A 55 mm ball bearing sits in an aluminium hub and has to stay put lengthwise, and its outer ring mustn't turn in the seat when the aluminium grows hot. Design what holds it from the open side. Call the hub's end face zero. The hub is 73 mm across there, with four M4 threads on a 65 circle, at 45° and every 90°. The bearing's outer ring stands 0.2 mm proud of the face, or 0.08 if the ring is at its narrowest. Only the ring outside 49 mm may be touched; the bearing's shield and inner ring lie within. The shaft can push the bearing out with 196 N. The winding begins 4 mm behind the hub, so keep the part itself within that, and within 82 mm diameter. It's dry and about 100 °C. We need 3,000 a year.

A flat ring with four holes does this. At 3,000 a year a laser can cut it without a tool, from 2 mm DC01 sheet, tumbled to take off the burrs and zinc plated.

The bore is 49 mm, so the retainer reaches over the full permitted width, 3 mm, and clears everything that turns. The bearing's outer corner is rounded by at least 1 mm, so at most 2 mm of that width is flat face to press on. Outside it is 74 mm, which leaves 2.25 mm of steel beyond the 4.5 mm screw holes.

Because the bearing stands proud, the screws' pull goes into its outer ring first. That clamps it against its seat's shoulder even when heat loosens the fit round it. The 196 N comes to 49 N a screw, which is little for M4. With the bearing 0.2 proud, the retainer ends 2.2 mm behind the hub, short of the winding.

The part in FreeCAD (millimetres):

```python
"""Bearing retainer. Clamps the bearing's outer ring against its seat's shoulder.

z = 0 is the face on the bearing, 0.2 mm behind the hub's end face; z points away from the hub.
"""

from math import cos, radians, sin
import FreeCAD as App
import Part
from FreeCAD import Vector

RETAINER_D = 74
RETAINER_T = 2
LAND_D = 49
RETAINER_PCD = 65
RETAINER_SCREWS = 4
RETAINER_CLEAR = 4.5


def polar(r, angle):
    return r * cos(radians(angle)), r * sin(radians(angle))


RETAINER_SPOTS = [polar(RETAINER_PCD / 2, 45 + 360 / RETAINER_SCREWS * k) for k in range(RETAINER_SCREWS)]

retainer = Part.makeCylinder(RETAINER_D / 2, RETAINER_T)
retainer = retainer.cut(Part.makeCylinder(LAND_D / 2, RETAINER_T))
for x, y in RETAINER_SPOTS:
    retainer = retainer.cut(Part.makeCylinder(RETAINER_CLEAR / 2, RETAINER_T, Vector(x, y, 0)))

result = retainer
Part.show(result)
```
